A polypropylene cover with a 2.5 mm wall drops over a row of three dies and has slots pierced in its rim. Yours is the die at either end. Datum: the face that butts on the middle die, at the floor of the holder's slot.

The slot is 56 mm wide and 4 mm deep, and the cover's rim stands level with its top. The cover's inside faces are 28.5 mm to each side and 71.5 mm from the datum, with 5.5 mm corner radii. An operator puts it on by hand, so it must find its place.

A punch 18 x 6 mm with round ends comes in from the end, 11 mm above the floor, until its tip is 57 mm from the datum. It may push with 4.5 kN. The slug must fall into a 23 mm hole in the holder at 55.5 mm. The holder has an M6 thread at 16 mm. Four dies a year.

The window's edge does the cutting, so the die is O1, milled, hardened and ground on faces and sides. It is 71 mm long, which leaves 0.5 mm to the cover's end wall, and 55.96 mm wide for a close fit in the slot.

The window is 18.4 x 6.4 mm, 0.2 mm larger than the punch all round. It runs 11 mm deep, just far enough to open into a 22 mm slug hole over its full width.

At 22 mm high the die stands 18 mm inside the cover. Its outer top edges are cut back 3 mm over a height of 5.2 mm to lead the cover on, and 8 mm corners clear the cover's radii. The butting edge stays sharp and full.

Punch thrust passes straight into the middle die, so one M6 screw in a clearance hole only has to hold the die down.

The model, in build123d:

```python
"""End die."""

import math
from functools import cache
from typing import NamedTuple
from build123d import *

PLAY = 0.04
WAY_FLOOR = 77
LINER_T = 6
SLIDE_Z = WAY_FLOOR + LINER_T
SLIDE_H = 37
PUNCH_T = 12
NOSE_W = 18
NOSE_H = 6
CUT_GAP = 0.2
NOSE_Z = SLIDE_Z + SLIDE_H - PUNCH_T + NOSE_H / 2
NEST_L, NEST_W, DIE_T, DIE_R, CENTRE_DIE_L = 206, 56, 22, 8, 64
END_DIE_L = (NEST_L - CENTRE_DIE_L) / 2
DIE_LEAD, DIE_TAPER = 3, 30  # lead-in that centres the cover
DIE_LEAD_H = DIE_LEAD / math.tan(math.radians(DIE_TAPER))
WINDOW_W, WINDOW_H, WINDOW_L = NOSE_W + 2 * CUT_GAP, NOSE_H + 2 * CUT_GAP, 11
CHUTE_D = 22
CHUTE_IN = 15.5
RISER_H = 104
RISER_SLOT = 4
DIE_Z = RISER_H - RISER_SLOT
WAY = {"+X": Vector(1, 0, 0), "-X": Vector(-1, 0, 0), "+Y": Vector(0, 1, 0), "-Y": Vector(0, -1, 0), "+Z": Vector(0, 0, 1), "-Z": Vector(0, 0, -1)}
PITCH = {4: 0.7, 5: 0.8, 6: 1, 8: 1.25, 10: 1.5, 16: 2, 20: 2.5}
CLEARANCE = {4: 4.5, 5: 5.5, 6: 6.6, 8: 9, 10: 11}
COUNTERBORE = {5: 9.5, 6: 13}  # M6 with a washer
MOUTH, DRILL_POINT, REAM_STOCK = 0.4, 140, 0.2


class Holes(NamedTuple):
    """Like holes in one face: drill, tap, ream, flat, counterbore or countersink."""
    kind: str
    size: float
    face: str
    at: list
    depth: float
    blind: bool = False
    sunk: float = 0  # how far a screw's seat lies under the face
    fine: float = 0  # pitch, if not coarse

    @property
    def pitch(self):
        return self.fine or PITCH[self.size]

    @property
    def drill(self):
        if self.kind == "tap":
            return round(self.size - self.pitch + 0.01, 1)
        if self.kind == "ream":
            return round(self.size - REAM_STOCK, 1)
        return CLEARANCE[self.size] if self.kind.startswith("counter") else self.size

    @property
    def drill_depth(self):
        return self.depth + (2.5 * self.pitch if self.kind == "tap" else 0.5)

    @property
    def mouth(self):
        """Across the countersink, or the chamfer at the hole's mouth."""
        return round(2.24 * self.size + 2 * self.sunk if self.kind == "countersink" else self.size + 2 * MOUTH, 2)


def facing(point, way):
    """A place whose z axis points along way."""
    return Plane(Vector(point), z_dir=WAY.get(way, way) if isinstance(way, str) else way).location


def half_section(*points):
    """The half section (r, z) of a round piece."""
    with BuildSketch(Plane.XZ) as section:
        Polygon(*points, align=None)
    return section.sketch


def outline(corners, plane=Plane.XY):
    """A sketch through corners (x, y, radius)."""
    with BuildSketch(plane) as shape:
        Polygon(*[c[:2] for c in corners], align=None)
        for x, y, r in corners:
            if r:
                fillet(shape.vertices().sort_by_distance((x, y, 0))[0], r)
    return shape.sketch


def cutter(holes):
    """The room that one hole takes, under z = 0."""
    r = holes.drill / 2 if holes.kind.startswith("counter") else holes.size / 2
    mouth = {"countersink": [(holes.mouth / 2, 0), (r, r - holes.mouth / 2)],
             "counterbore": [(COUNTERBORE.get(holes.size, 0) / 2, 0), (COUNTERBORE.get(holes.size, 0) / 2, -holes.sunk), (r, -holes.sunk)],
             "flat": [(r, 0)]}.get(holes.kind, [(r + MOUTH, 0), (r, -MOUTH)])
    floor = [(0, -holes.depth)]
    if holes.blind and holes.kind in ("tap", "ream"):
        pilot = holes.drill / 2
        floor = [(pilot, -holes.depth), (pilot, -holes.drill_depth), (0, -holes.drill_depth - pilot / math.tan(math.radians(DRILL_POINT / 2)))]
    with BuildPart(mode=Mode.PRIVATE) as room:
        revolve(half_section((0, 0), *mouth, (r, -holes.depth), *floor), Axis.Z)
    return room.part


def drill(table):
    """Cuts a table of holes into the piece that is being built."""
    for holes in table.values():
        room = cutter(holes)
        with Locations(*[facing(p, holes.face) for p in holes.at]):
            add(room, mode=Mode.SUBTRACT)


DIE_HALF = (NEST_W - PLAY) / 2
END_DIE_OUTLINE = [(0, -DIE_HALF, 0), (END_DIE_L, -DIE_HALF, DIE_R), (END_DIE_L, DIE_HALF, DIE_R), (0, DIE_HALF, 0)]
END_WINDOWS = {"+X": (END_DIE_L, 0, NOSE_Z - DIE_Z)}
END_DIE_HOLES = {"riser": Holes("drill", CLEARANCE[6], "+Z", [(16, 0, DIE_T)], DIE_T),
                 "chute": Holes("drill", CHUTE_D, "+Z", [(END_DIE_L - CHUTE_IN, 0, DIE_T)], DIE_T)}


def window_plane(face, at):
    return Plane(at, x_dir=WAY["+Z"].cross(WAY[face]), z_dir=WAY[face])


def die(corners, butts, windows, table):
    """The ends at butts lie against other dies; all other top edges lead the cover in."""
    with BuildPart() as insert:
        extrude(outline(corners), DIE_T)
        top = insert.faces().sort_by(Axis.Z)[-1]
        chamfer([edge for edge in top.edges() if round(edge.center().X, 2) not in butts], DIE_LEAD, DIE_LEAD_H, reference=top)
        for face, at in windows.items():
            with BuildSketch(window_plane(face, at)):
                SlotOverall(WINDOW_W, WINDOW_H)
            extrude(amount=-WINDOW_L, mode=Mode.SUBTRACT)
        drill(table)
    return insert.part


@cache
def make_end_die():
    return die(END_DIE_OUTLINE, [0], END_WINDOWS, END_DIE_HOLES)


result = make_end_die()
```
